Design the lowest shelf of a refrigerator; it also covers and guides the vegetable drawer. Datum: centre line, shelf's front edge, and the top of the liner's ribs there. The walls stand 332 mm out at the front and 321 at 323 mm back; the rear wall is 346 back. The ribs reach at least 25 mm in from the walls, the last 12 rounded, and their tops rise 1.5 degrees toward the back. Each has a 6 mm hole, centred 312 out, 206 back and 2 below the rib's top, its upper end leaning 30 degrees toward the centre line, to keep the shelf from sliding.

A door rack passes 36 above the datum. The drawer's rim is 588 wide; closed, it runs from 24 in front to 170 behind the datum, 4 to 13 below it, and needs 1 to 2 mm of side play.

The deck must be level, let light through and carry 150 N at 4 °C. 100,000 a year.

Light must reach the drawer, so the shelf is clear polystyrene, injection-moulded in one piece with its guides. It is 323 mm deep and stays 10 mm from the side walls, following their taper.

The deck is 2.5 mm thick inside a rim 26 mm high at the front. The rim's underside is cut to the ribs' 1.5 degree slope, so the deck lies level. Six cross ribs stiffen it: 150 N spread over 630 mm gives 11.8 Nm, about 7 MPa and 4 mm of sag by hand calculation. That still clears the drawer.

Two tapered pegs drop 4 mm into the liner's holes, so the shelf must be lifted before it slides out. As drawn, their fit is too tight: the holes' lean leaves each peg only 0.3 mm sideways (3 / cos 30° - 2 tan 30° - 2.0). The pegs stand 624 mm apart, and 16 °C alone changes that by 0.7 mm, before any moulding tolerance, so a shelf may not drop in. Below the rim the pegs must be flattened to 2 mm across, still 4 mm front to back; that leaves 1.3 mm each way.

Two cheeks, 2.5 mm thick and 170 mm long, hang outside the drawer's rim with about 1.5 mm of play each. They reach 16 mm below the rib tops, past the rim's lowest point.

The part in FreeCAD (millimetres):

```python
"""Drawer cover. The lowest shelf; two cheeks hang from it and guide the drawer's rim.
z = 0 is the deck's top, 26 above the rib tops at the shelf's front edge."""

from math import cos, radians, tan
import FreeCAD as App
import Part
from FreeCAD import Vector

SHEET = 0.5
LINER_DRAFT = 2
FOOD = dict(half=335)
RIB_DRAFT = 1.5
PEG_D = 4
WALL, DRAFT, LEAST_DRAFT = 2.5, 1, 0.5
SHELF_H, SHELF_GAP, SHELF_RIB_PITCH = 26, 10, 61
SHELF_PEG_Y = 290
SHELF_PEG_IN = 13
SHELF_PEG_L = 4
COVER_Y = (84, 407)
DRAWER = (576, 170, 275)
TRAY_RIM = 6
GUIDE_PLAY = 1.5


def slope(angle):
    return tan(radians(angle))


def both(x, *rest):
    return [(-x, *rest), (x, *rest)]


def wall_x(room, y):
    return room["half"] - (y - SHEET) * slope(LINER_DRAFT)


def shelf_pegs(room):
    return both(wall_x(room, SHELF_PEG_Y) - SHELF_PEG_IN, SHELF_PEG_Y)


def between_ribs(room, span, height, inset=0):
    """A drafted block that follows the liner's drafted walls; its front edge is y = 0."""
    length = span[1] - span[0]
    radius = 8 - inset
    # the corner arcs keep their centres from bottom to top, only the radius shrinks
    y0, y1 = inset + radius, length - inset - radius
    front, rear = (
        wall_x(room, span[0] + y) - SHELF_GAP - inset - radius / cos(radians(LINER_DRAFT))
        for y in (y0, y1)
    )
    corners = [
        (front, y0, -90, LINER_DRAFT),
        (rear, y1, LINER_DRAFT, 90),
        (-rear, y1, 90, 180 - LINER_DRAFT),
        (-front, y0, 180 - LINER_DRAFT, 270),
    ]

    def outline(z, r):
        arcs = [
            Part.makeCircle(r, Vector(x, y, z), Vector(0, 0, 1), start, end)
            for x, y, start, end in corners
        ]
        edges = []
        for arc, following in zip(arcs, arcs[1:] + arcs[:1]):
            line = Part.makeLine(
                arc.valueAt(arc.LastParameter), following.valueAt(following.FirstParameter)
            )
            edges += [arc, line]
        return Part.Wire(edges)

    bottom = outline(-SHELF_H, radius)
    top = outline(-SHELF_H + height, radius - height * slope(DRAFT))
    return Part.makeLoft([bottom, top], True, True)


def hanging_bar(x, y, size_x, size_y, drop):
    """A bar that hangs from z = -2 and narrows downwards."""
    sections = []
    for depth in (0, drop):
        dx = size_x / 2 - depth * slope(LEAST_DRAFT)
        dy = size_y / 2 - depth * slope(LEAST_DRAFT)
        z = -2 - depth
        sections.append(Part.makePolygon([
            Vector(x - dx, y - dy, z),
            Vector(x + dx, y - dy, z),
            Vector(x + dx, y + dy, z),
            Vector(x - dx, y + dy, z),
            Vector(x - dx, y - dy, z),
        ]))
    return Part.makeLoft(sections, True, True)


def shelf(room, span):
    """The deck is level; its rim follows the slope of the ribs, and two pegs keep it from sliding out."""
    length = span[1] - span[0]
    bays = 2 * round(length / SHELF_RIB_PITCH / 2) + 1

    deck = between_ribs(room, span, SHELF_H)
    top_edges = [e for e in deck.Edges if all(v.Z > -0.01 for v in e.Vertexes)]
    deck = deck.makeChamfer(1.5, top_edges)
    deck = deck.cut(between_ribs(room, span, SHELF_H - WALL, WALL))

    ribs = []
    for y in (length * k / bays for k in range(1, bays)):
        rib_length = 2 * (wall_x(room, span[0] + y) - SHELF_GAP) - 3
        ribs.append(hanging_bar(0, y, rib_length, 1.8, SHELF_H))
    deck = deck.multiFuse(ribs)

    # everything below the sloping seat goes
    y0, y1 = -10, length + 10
    x0 = -(room["half"] + 10)
    below_seat = Part.Face(Part.makePolygon([
        Vector(x0, y0, -2 * SHELF_H),
        Vector(x0, y1, -2 * SHELF_H),
        Vector(x0, y1, -SHELF_H + y1 * slope(RIB_DRAFT)),
        Vector(x0, y0, -SHELF_H + y0 * slope(RIB_DRAFT)),
        Vector(x0, y0, -2 * SHELF_H),
    ])).extrude(Vector(-2 * x0, 0, 0))
    deck = deck.cut(below_seat)

    pegs = []
    for x, y in shelf_pegs(room):
        drop = SHELF_H + SHELF_PEG_L - 2 - (y - span[0]) * slope(RIB_DRAFT)
        radius = (PEG_D + 0.4) / 2
        pegs.append(Part.makeCone(
            radius,
            radius - drop * slope(LEAST_DRAFT),
            drop,
            Vector(x, y - span[0], -2),
            Vector(0, 0, -1),
        ))
    return deck.multiFuse(pegs)


x = DRAWER[0] / 2 + TRAY_RIM + GUIDE_PLAY + WALL / 2 - 0.3
cover = shelf(FOOD, COVER_Y)
cheeks = [hanging_bar(*at, WALL, DRAWER[1], 40) for at in both(x, DRAWER[1] / 2 + 6)]
cover = cover.multiFuse(cheeks)

result = cover.removeSplitter()
Part.show(result)
```
